- Carries the guide nose of a pipe robot, and the customer's camera inside it.
- Datum: robot axis; y points to the air tee of the holder behind.
- Four M3 screws come from behind at x, y = ±10.5 mm, with room for nuts on both faces.
- Two crossed arches of 3 mm sheet stand on the front, with feet from radius 14 to 24 mm. Each has two tabs, 3 mm long, from radius 16 to 22 mm, at 0, 90, 180 and 270°.
- Two snap hooks end 0.3 mm behind the rear face, at x = ±10 mm, from y = 24.5 outward. They come off by springing 1.5 mm forward, and should be unable to while the nose is on.
- Camera: 20 mm across, 30 g; its lead may leave through the middle.
- Load: 44 N when the nose meets an obstacle.
- Wet pipe of 100 mm bore; clear parts are preferred.
- Five a year.

This is a flat disc with holes, so it is laser-cut from 3 mm acrylic, which is clear and can be cemented to acrylic arches.

The diameter comes from the hooks behind. At x = 10 a 60 mm disc reaches out to y = 28.3, so it covers the first 3.8 mm of their straight legs and blocks them after 0.3 mm of travel. A 50 mm disc would carry the arches, but would end at y = 22.9, short of the straight legs.

Four slots of 6.4 × 3.4 mm take the tabs with 0.4 mm of play for cement. The sheet is as thick as the tabs are long, so they end flush at the back. Each slot keeps 5.3 mm of material on its inner side and 7.8 mm on its outer side.

The screw holes are 3.4 mm and lie on the diagonals between the slots. Each carries 11 N of the 44 N, and keeps 2.6 mm of material toward the hole in the middle.

The hole in the middle is 21 mm, so that the customer's camera can be put in after the arches are cemented. A 16 mm hole would pass the lead and leave a 2 mm ledge under the camera's edge, but it is 4 mm too small for a camera 20 mm across, and neighbouring feet leave only 17.7 mm between them. With the four front nuts off, the nose comes off its screws, and the camera slides in from behind until its back is flush with the disc; its lead leaves to the rear. Neutral-cure silicone fills the 0.5 mm round the camera and holds it. The joint's 188 mm² carry its 0.3 N easily, and it can be cut for a later change of camera.

The part in CadQuery (millimetres):

```python
"""Nose base."""

import cadquery as cq

SHEET = 3
M3_HOLE = 3.4
SLOT_PLAY = 0.4
SCREW_SQUARE = 21
NOSE_BASE_D, NOSE_HOLE_D = 60, 21  # the 20 mm camera slides in from behind, and silicone fills the gap
NOSE_TAB = (16, 22)
HOLDER_SCREWS = [(x * SCREW_SQUARE / 2, y * SCREW_SQUARE / 2) for y in (1, -1) for x in (1, -1)]

base = (
    cq.Workplane("XY")
    .circle(NOSE_BASE_D / 2)
    .circle(NOSE_HOLE_D / 2)
    .pushPoints(HOLDER_SCREWS)
    .circle(M3_HOLE / 2)
    .extrude(SHEET)
)
slots = (
    cq.Workplane("XY")
    .polarArray(sum(NOSE_TAB) / 2, 0, 360, 4)
    .rect(NOSE_TAB[1] - NOSE_TAB[0] + SLOT_PLAY, SHEET + SLOT_PLAY)
    .extrude(SHEET)
)

result = base.cut(slots)
```
